- Push key on the front of a hand-held camera control, worked by the thumb.
- Datum: key axis, z = 0 at the top of the switch's plunger, z outward.
- Switch: plunger Ø2.5, standing 4 mm above the switch's body; 1.8 N, 0.25 mm travel. The switch returns the key.
- Housing: front wall from z 3.3 to 5.3, with a Ø6.8 hole. The nearest side wall stands 3.8 mm from the axis.
- The key must not fall out, must stay on its plunger, and must never hold the switch down through tolerances.
- Outdoor use, up to 40 °C.
- Two per product, 6,000 a year.

Small, round and needed 6,000 times a year: one PC-ABS moulding, parted and gated at its flange.

The head is 6.4 mm across, which leaves 0.2 mm all round in the hole, and stands 1.3 mm proud with a 0.5 mm rounded edge. After its 0.25 mm travel the thumb still feels it.

The flange keeps it in. At 7.3 mm it laps the hole's edge by 0.25 mm, and the side wall allows hardly more. Its face stops 0.4 mm short of the front wall, so tolerances don't press the switch.

The 4.5 mm stem has a socket 1.5 mm deep for the plunger. Three crush ribs leave 2.3 mm for the 2.5 mm plunger and grip it without glue. A tapered core above the socket keeps the head from being one thick lump that sinks.

CAD program (OpenSCAD, mm):

```openscad
// Key.

$fn = 96;

SEAM_Y = 10.5;  // from the control's long axis, where y = 0, to the seat under the switch's board and its liner
RIB_GRIP = 0.2;
RIB_R = 0.3;
GLUE = 0.1;
FACE_Y = -24;
FACE_T = 2;
KEY_D = 6.4;
KEY_PROUD = 1.3;
KEY_FLANGE_D = 7.3;
KEY_FLANGE_T = 1;
KEY_STEM_D = 4.5;
KEY_FILLET = 0.5;
SOCKET_DEPTH = 1.5;
KEY_FLOAT = 0.4;  // between flange and housing, so that no tolerance holds a switch down
BOARD_T = 1;
LINER_T = 0.2;
MAIN_Y = -SEAM_Y - LINER_T - BOARD_T;
SWITCH_H = 7;
PLUNGER_D = 2.5;
EPS = 0.01;

face = MAIN_Y - FACE_Y - SWITCH_H;
seat = face - FACE_T - KEY_FLOAT;
top = face + KEY_PROUD;

// A socket's section, with three crush ribs that grip a stem of that diameter.
module ribbed(d) {
    difference() {
        circle(d = d + GLUE);
        for (a = [0, 120, 240])
            rotate(a) translate([(d - RIB_GRIP) / 2 + RIB_R, 0]) circle(RIB_R);
    }
}

// Rounded rim of a key, from its drafted side to its top.
function rim(draft, r, steps = 24) =
    let (
        lean = atan(draft / (top - seat)),
        x = KEY_D / 2 - draft - r / tan((90 + lean) / 2)
    )
    [for (i = [0:steps])
        let (a = lean + (90 - lean) * i / steps)
        [x + r * cos(a), top - r + r * sin(a)]];

// Half section of a front key from its stem's end up to its rim; z = 0 is the top of the switch's plunger.
function key_profile(draft) = concat(
    [
        [KEY_STEM_D / 2 - draft, -SOCKET_DEPTH],
        [KEY_STEM_D / 2, seat - KEY_FLANGE_T],
        [KEY_FLANGE_D / 2, seat - KEY_FLANGE_T],
        [KEY_FLANGE_D / 2, seat],
        [KEY_D / 2, seat]
    ],
    rim(draft, KEY_FILLET)
);

module key_blank(draft) {
    difference() {
        rotate_extrude()
            polygon(concat([[0, -SOCKET_DEPTH]], key_profile(draft), [[0, top]]));
        translate([0, 0, -SOCKET_DEPTH - EPS])
            linear_extrude(SOCKET_DEPTH + EPS) children();
    }
}

module core() {
    rotate_extrude()
        polygon([[0, -EPS], [0.9, -EPS], [0.9, 0], [0.8, 5], [0, 5]]);
}

module key() {
    difference() {
        key_blank(0.05) ribbed(PLUNGER_D);
        core();  // cored out
    }
}

key();
```
